Behind each drive wheel of a small vehicle, the wiring runs lengthwise along a chassis wall. We need a carrier for it that also holds the sheet guard between wheel and wiring.

Heights are from the floor, x from the wheel's axle, and y outward from the wall's face. The wall ends at height 148 and has M4 threads at x ±72, height 126. The guard's inner face is at y 76, with M4 screws at x ±60, height 169; it reaches up to 296. The wheel's gearmotor swings below, so beyond y 8 nothing may hang lower than 135.

A dozen or so cables, 3.5 to 9 mm thick, must be tied down. Reckon with a hand pushing the guard's top edge with 100 N. Guard and cables are replaced in the operator's workshop. Per year: 600.

The wall's threads lie low, the guard's screws lie high and 76 mm out, and the motor needs the space below. A Z of bent sheet follows that path: a flange down the wall, a level shelf with its underside at 141 mm, and an outer flange up to the guard. The wall flange is only 4 mm thick, so it and its screw heads stay within the 8 mm beside the motor.

The push on the guard bends the shelf most: 100 N × 153 mm = 15 N m. The tray is 160 mm long and 4 mm thick. Through its row of slots, that gives about 46 MPa, low for S235. The same thickness gives the guard's M4 screws a full diameter of thread, so the guard comes off from outside without nuts.

Six slots, 12 × 4 mm, in two rows take cable ties. The piece is laser cut, bent twice and powder coated.

The part in OpenSCAD (millimetres):

```openscad
/* Cable tray. Its flange y = 0 lies on a chassis wall and the other carries the guard; the harness is tied through the slots.
z = 0 is the shelf's underside, 141 over the floor; WALL_Y and CABLE_TRAY_Y count from the vehicle's middle. */

$fn = 96;
eps = 0.01;

CLEAR_M4 = 4.5;  // ISO 273, medium
SHEET = 4;
BEND_R = 4;
WALL_Y = 100;
WALL_T = 8;
TRAY_SCREWS = [[-72, 126], [72, 126]];
CABLE_TRAY_Z = 141;
CABLE_TRAY_L = 160;
CABLE_TRAY_Y = 184;
GUARD_SCREWS = [[-60, 169], [60, 169]];

WIDTH = CABLE_TRAY_Y - WALL_Y - WALL_T;
BOTTOM = -26;
TOP = 36;

function arc(centre, r, from, to, steps = $fn / 4) =
    [for (i = [0 : steps]) let (a = from + (to - from) * i / steps) centre + r * [cos(a), sin(a)]];

// Holes along +y from the plane y = 0, at (x, height over the floor).
module drill(points, d, depth) {
    for (p = points)
        translate([p[0], -eps, p[1] - CABLE_TRAY_Z])
            rotate([-90, 0, 0])
                cylinder(d = d, h = depth + 2 * eps);
}

// The section of the bent sheet, in y and z.
module folded() {
    outer = BEND_R + SHEET;
    wall_bend = [outer, SHEET - outer];
    guard_bend = [WIDTH - outer, outer];
    polygon(concat(
        [[0, BOTTOM]],
        arc(wall_bend, outer, 180, 90),
        arc(guard_bend, BEND_R, -90, 0),
        [[WIDTH - SHEET, TOP], [WIDTH, TOP]],
        arc(guard_bend, outer, 0, -90),
        arc(wall_bend, BEND_R, 90, 180),
        [[SHEET, BOTTOM]]
    ));
}

module slot(length, width) {
    hull()
        for (side = [-1, 1])
            translate([side * (length - width) / 2, 0])
                circle(d = width);
}

difference() {
    rotate([90, 0, 90])
        linear_extrude(CABLE_TRAY_L, center = true)
            folded();
    drill(TRAY_SCREWS, CLEAR_M4, SHEET);
    drill(GUARD_SCREWS, 4, CABLE_TRAY_Y);
    translate([0, 38, -eps])
        linear_extrude(SHEET + 2 * eps)
            for (x = [-50, 0, 50], y = [-20, 20])
                translate([x, y])
                    slot(12, 4);
}
```
